A sensor mast stands in the middle of a robot's 4 mm aluminium deck, where the deck spans 480 mm between side rails with nothing under it. I want a part below the deck that spreads the mast's load.

Above the deck lies a crossbar. From the mast's axis, across the robot, M6 screws come up from below at ±90 and ±205 mm, and one M8 bolt at the centre. The side rails' inner faces are at ±240 mm. Rocking sideways puts 110 N m on the mast's foot.

The deck is the roof over live electrics, so no rain may follow the screws down. Each of the five has a bonded seal under its head. A 5 mm signal lead also crosses the robot here, close under the deck, and must not hang into the drive. One a year.

Bare screw heads would load the thin deck at five points. A 6 mm plate of 6061-T6, 60 × 460 mm, clamps the deck against the crossbar along nearly the whole span and leaves 10 mm to each rail. If only the outer pair of screws resists the rocking, each sees 110 / 0.41 = 270 N, which the plate spreads easily.

The outline and the five screw holes are laser-cut. The rest is milled in one set-up. Round each hole the upper face has a seat 15 mm across and 1.5 mm deep for an O-ring of 11 mm bore and 2 mm cord. The deck squeezes it by a quarter, and 4.5 mm of metal stays under the seat. The O-ring keeps water from spreading between deck and plate; what runs on down the screw's own hole is stopped by the bonded seal under the head, so neither may be left out.

Four M4 threads, 16 mm to one side of the screw line at ±48 and ±145 mm, take clips for the lead. The full 6 mm gives them one and a half diameters of thread.

The part in OpenSCAD (millimetres):

```openscad
// Backing plate.

$fn = 96;

M6_HOLE = 6.6;
M8_HOLE = 9;
PLATE_T = 6;  // thickness
SEAL_CORD = 2;
GROOVE_H = 1.5;
FOOT_SCREWS_Y = [-205, -90, 90, 205];
BACKING_L = 460;
BACKING_W = 60;
BACKING_SEAL_BORE = 11;  // an O-ring round each screw, between backing plate and deck
STOP_CLAMPS = [for (y = [145, 48, -48, -145]) [-16, y]];  // M4 in the backing plate, for the P-clips of the stop lead
eps = 0.01;

module holes(points, diameter) {
    for (p = points)
        translate(p) circle(d = diameter);
}

BACKING_SEALS = [for (y = concat(FOOT_SCREWS_Y, [0])) [0, y]];
BACKING_SEAT = BACKING_SEAL_BORE + 2 * SEAL_CORD;

module backing_blank() {
    linear_extrude(PLATE_T)
        difference() {
            offset(r = 10)
                square([BACKING_W - 2 * 10, BACKING_L - 2 * 10], center = true);
            holes([for (y = FOOT_SCREWS_Y) [0, y]], M6_HOLE);
            holes([[0, 0]], M8_HOLE);
        }
}

difference() {
    backing_blank();
    translate([0, 0, PLATE_T - GROOVE_H])
        linear_extrude(GROOVE_H + eps)
            holes(BACKING_SEALS, BACKING_SEAT);
    translate([0, 0, -eps])
        linear_extrude(PLATE_T + 2 * eps)
            holes(STOP_CLAMPS, 4);  // M4
}
```
